Half of a spark screen between the two ends of a turning table, this panel has to cover from the table's axis out to at least x = 1,600 mm, and up to 1,150 mm above the floor; 20 are made a year. With x from the axis and z from the floor, it bolts to uprights with M8 threads at x = 375 and 630, z = 590, 770 and 950, clears a frame that reaches x = 670 and z = 530, and meets its opposite half at x = 0. A strip over that seam and a sill along the frame screw to it with M6 at (22, 608), (22, 908), (22, 1208), (120, 548), (500, 548) and (692, 400), and in an overrun the table brakes at 11 rad/s².

The braking case sets the thickness, since beyond the outer upright the panel stands free for over a metre. At 6 mm it weighs 42 kg per metre, and 11 rad/s² bends it with about 450 N m at that upright. The 690 mm of plate left between the screw holes there carries about 110 MPa. A 3 mm plate would see twice that, close to yield before any bounce.

So the panel is flat 6 mm steel, laser-cut, 1,799 x 900 mm and about 70 kg. It spans z = 353 to 1,253. A notch up to x = 677, z = 533 clears the frame, and the sill closes what gap remains. It stops 1 mm short of the axis, so the halves never bind.

The M8 holes are 10 mm for play, and the M6 holes are tapped in the plate. There are also open holes of 8 and 16 mm, which need plugs while unused.

The part in CadQuery (millimetres):

```python
"""Right screen panel, drawn lying flat: x runs from the table's axis, y is the height above the floor, and z runs through the thickness."""

import cadquery as cq

FRAME, FRAME_Z, FRAME_TUBE = (1340, 1140), 320, (80, 200, 6, 12)
INNER_TUBE_X = 375
FRAME_TOP = FRAME_Z + FRAME_TUBE[1]
SIDE_TUBE_X = (FRAME[0] - FRAME_TUBE[0]) / 2
SCREEN, SCREEN_Z, SCREEN_NOTCH, SCREEN_GAP = (1799, 900, 6), 353, (677, 533), 2
SEAM_STRIP = (80, 690, 3)
SEAM_SCREW_SPAN = (44, 300)
SILL_LAP = 30
SILL_SCREWS = [(120, 548), (500, 548), (692, 400)]
UPRIGHT_FOOT = (70, 76, 10)
UPRIGHT_SCREWS = (60, 240, 420)

SEAM_Z = SCREEN_NOTCH[1] + SILL_LAP + SEAM_STRIP[1] / 2
SEAM_SPOTS = [(SEAM_SCREW_SPAN[0] / 2, SEAM_Z + k * SEAM_SCREW_SPAN[1]) for k in (-1, 0, 1)]
LAP_SPOTS = SEAM_SPOTS + SILL_SCREWS

holes = [(16, [(1435, 988), (1635, 988), (1560, 535)]), (8, [(1230, 988)])]

(w, h, t), (notch_x, notch_z), near = SCREEN, SCREEN_NOTCH, SCREEN_GAP / 2
edge = [(near, notch_z), (notch_x, notch_z), (notch_x, SCREEN_Z), (near + w, SCREEN_Z), (near + w, SCREEN_Z + h), (near, SCREEN_Z + h)]
fixing = [(x, FRAME_TOP + UPRIGHT_FOOT[2] + z) for x in (INNER_TUBE_X, SIDE_TUBE_X) for z in UPRIGHT_SCREWS]

panel = cq.Workplane("XY").polyline(edge).close().extrude(t)
panel = panel.edges("|Z and >X").fillet(10)

for d, spots in [(10, fixing), *holes, (6, LAP_SPOTS)]:
    panel = panel.faces(">Z").workplane(origin=(0, 0, 0)).pushPoints(spots).hole(d)

panel = panel.faces(">Z").workplane(origin=(736, 965, 0)).rarray(148, 58, 9, 3).hole(8)

result = panel
```
